- People walk past a flywheel 950 mm in diameter and 150 mm wide, which turns at 1,000 rpm and can reach 1,900 rpm. This part keeps hands off its rim from above, from the front and from behind.
- Datum: the flywheel's centre.
- Stand: its flat top is 505 mm below the datum. The guard ends there.
- Two upright side frames, 214 mm apart over their outsides, carry this part. Their outer edge is a half circle of radius 552, which runs straight down to the stand on both sides.
- Lifting boss: 50 mm in diameter, at the crown, midway between the frames. The whole guard, under 40 kg, hangs from it when it is taken off.
- Damp house, up to 40 °C.
- 30 a year.

The rim must be out of reach on three sides, so I cover it with one closed sheet that follows the side frames: over the top in a half circle and straight down to the stand at front and back. It clears the rim by 552 − 475 = 77 mm.

The sheet is DC01 steel, 3 mm thick and 214 mm wide, flush with the frames' outsides. Flat, it measures π × 553.5 + 2 × 505 = 2,749 mm, so it comes from a 3 m sheet without a cross seam. It is laser-cut and rolled, which needs no tool of its own at 30 a year. The frames hold its shape once it is welded to them.

Its only opening is a 50 mm hole at the crown, which the lifting boss fills. The edges are brushed, because people handle them, and the sheet is painted with the finished guard.

It stops a hand. It would not hold pieces of a burst flywheel.

The part in CadQuery (millimetres):

```python
"""Guard hood."""

import cadquery as cq

AXIS_Z = 1290
STAND_Z = 785
GUARD_R = 555
GUARD_W = 214
HOOD_T = 3
GUARD_DROP = AXIS_Z - STAND_Z

GUARD_IN = GUARD_R - HOOD_T

hood = (
    cq.Workplane("XY")
    .moveTo(-GUARD_R, -GUARD_DROP)
    .lineTo(-GUARD_R, 0)
    .threePointArc((0, GUARD_R), (GUARD_R, 0))
    .lineTo(GUARD_R, -GUARD_DROP)
    .lineTo(GUARD_IN, -GUARD_DROP)
    .lineTo(GUARD_IN, 0)
    .threePointArc((0, GUARD_IN), (-GUARD_IN, 0))
    .lineTo(-GUARD_IN, -GUARD_DROP)
    .close()
    .extrude(GUARD_W / 2, both=True)
)
hood = hood.cut(
    cq.Workplane("XZ", origin=(0, GUARD_R + 1, 0)).circle(50 / 2).extrude(10)
)

result = hood
```
